It turns a crank's to-and-fro into steps of a ten-point star: about half a step on each stroke, 36° in all, with the star stopped at both ends. Datum: the star's axis. The star has saw teeth from 2.1 to 4 mm radius, with driving flanks that span 26°; all their corners are then rounded by 0.15 mm, which brings the tips down to 3.6 mm. The pivot is a 1.9 mm stud, 6.5 mm in front. On the far side a 1.5 mm crank pin, at 6.8 mm radius, swings 25° to each side of the line through stud and axis. Axial room is 1.4 mm. The housing leaves 9.1 mm radius, but 8.1 mm at two 1.3 mm wide pads, 60° above and below the back. After a broken-off stroke the star can stand in the way; the crank must still finish its travel, with no more than 10 N at the pin. Duty is 400 strokes a minute, 4 million in all; the star is acetal. 100,000 a year.

Two noses, one on each side of the star, take turns: one drives while the other is out, and each ends in a gap that stops the star. That makes the piece a ring round the star, moulded flat in nylon, 1.2 mm thick, with 0.1 mm free on each side.

The pin sits 13.0 to 13.3 mm from the stud over its travel, so the end is a fork with a 1.6 mm slot. The swing comes to 12.8° each way. The noses fill the star's gaps with about 0.05 mm of play, their flanks are eased by 1°, and their corners are rounded by 0.15 mm.

I leave the ring open at the lower side. The fork then hangs on the long upper arm alone, 1.6 mm wide, which serves as a spring. If a nose lands on a point, the arm gives at an estimated 3 to 7 N at the pin. It is strained hard then, so this is for mishaps only.

CAD program (CadQuery, mm):

```python
"""Rocker. An open ring round the star with two noses inside and a fork for the crank; drawn about its pivot, in mid swing.

The long upper arm is the coupling spring: if a nose lands on a star point, it gives with 3 to 7 N at the pin and lets the crank reach its stops."""

from math import atan2, cos, degrees, radians, sin
import cadquery as cq

PLAY, FINE_PLAY = 0.1, 0.05  # across the crank's pin in its slot, and at the point of a seated nose; both are greased
POST_R = 6.5
PIVOT_D = 2
STEP = 36  # degrees from point to point of the star
STROKE = 50
STAR_TIP_R, STAR_ROOT_R, STAR_FLANK, STAR_FILLET = 4, 2.1, 26, 0.15  # saw teeth before rounding, and the degrees that a driving flank spans
NOSE_AT, NOSE_RELIEF = (102, 226), 1  # where the upper and the lower nose seat, and the degrees by which their flanks clear the teeth
ROCKER_T, ROCKER_RIM, ROCKER_BORE, ROCKER_L, ROCKER_HUB_D = 1.2, 1.6, 7.7, 14, 4.8
FORK_W, FORK_DEPTH, FORK_R, LOWER_ARM_L = 4.4, 2.8, 0.6, 6
CRANK_R = 6.8
CRANK_PIN_D = 1.5
SWING = degrees(atan2(CRANK_R * sin(radians(STROKE / 2)), POST_R + CRANK_R * cos(radians(STROKE / 2))))  # the rocker's, each way


def polar(radius, angle):
    return cq.Vector(radius * cos(radians(angle)), radius * sin(radians(angle)), 0)


point = polar(STAR_ROOT_R + FINE_PLAY, 0)
flank, back = (polar(STAR_TIP_R, a) - polar(STAR_ROOT_R, 0) for a in (NOSE_RELIEF - STAR_FLANK, STEP - STAR_FLANK - NOSE_RELIEF))
nose = (  # it fills a gap in the star
    cq.Workplane("XY")
    .polyline([point, point + flank * 2, point + back * 2])
    .close()
    .extrude(ROCKER_T)
    .edges("|Z")
    .fillet(STAR_FILLET)
)

# what the star sweeps, seen from the rocker
room_x = POST_R * cos(radians(SWING / 2))
room_l = 2 * POST_R * sin(radians(SWING)) + ROCKER_BORE
opening = cq.Workplane("XY").center(room_x, 0).slot2D(room_l, ROCKER_BORE, 90).extrude(ROCKER_T)
for way, a in zip((1, -1), NOSE_AT):
    opening = opening.cut(
        nose.rotate((0, 0, 0), (0, 0, 1), a)
        .translate((POST_R, 0, 0))
        .rotate((0, 0, 0), (0, 0, 1), way * SWING)
    )
opening = opening.union(
    cq.Workplane("XY", origin=(LOWER_ARM_L, -FORK_W / 2 - ROCKER_L, 0))
    .box(ROCKER_L, ROCKER_L, ROCKER_T, centered=False)
)

hub = cq.Workplane("XY").circle(ROCKER_HUB_D / 2).extrude(ROCKER_T)
fork = cq.Workplane("XY", origin=(ROCKER_L - POST_R, 0, 0)).box(POST_R, FORK_W, ROCKER_T, centered=(False, True, False))
fork_slot = cq.Workplane("XY", origin=(ROCKER_L, 0, 0)).slot2D(2 * FORK_DEPTH, CRANK_PIN_D + PLAY).extrude(ROCKER_T)

rocker = (
    cq.Workplane("XY")
    .center(room_x, 0)
    .slot2D(room_l + 2 * ROCKER_RIM, ROCKER_BORE + 2 * ROCKER_RIM, 90)
    .extrude(ROCKER_T)
    .union(hub)
    .union(fork)
    .edges("|Z")
    .fillet(FORK_R)  # blends hub and fork into the arm, and rounds the fork's tips
    .cut(fork_slot)
    .cut(opening)
    .faces("<Z")
    .workplane(origin=(0, 0, 0))
    .hole(PIVOT_D)
)

result = rocker
```
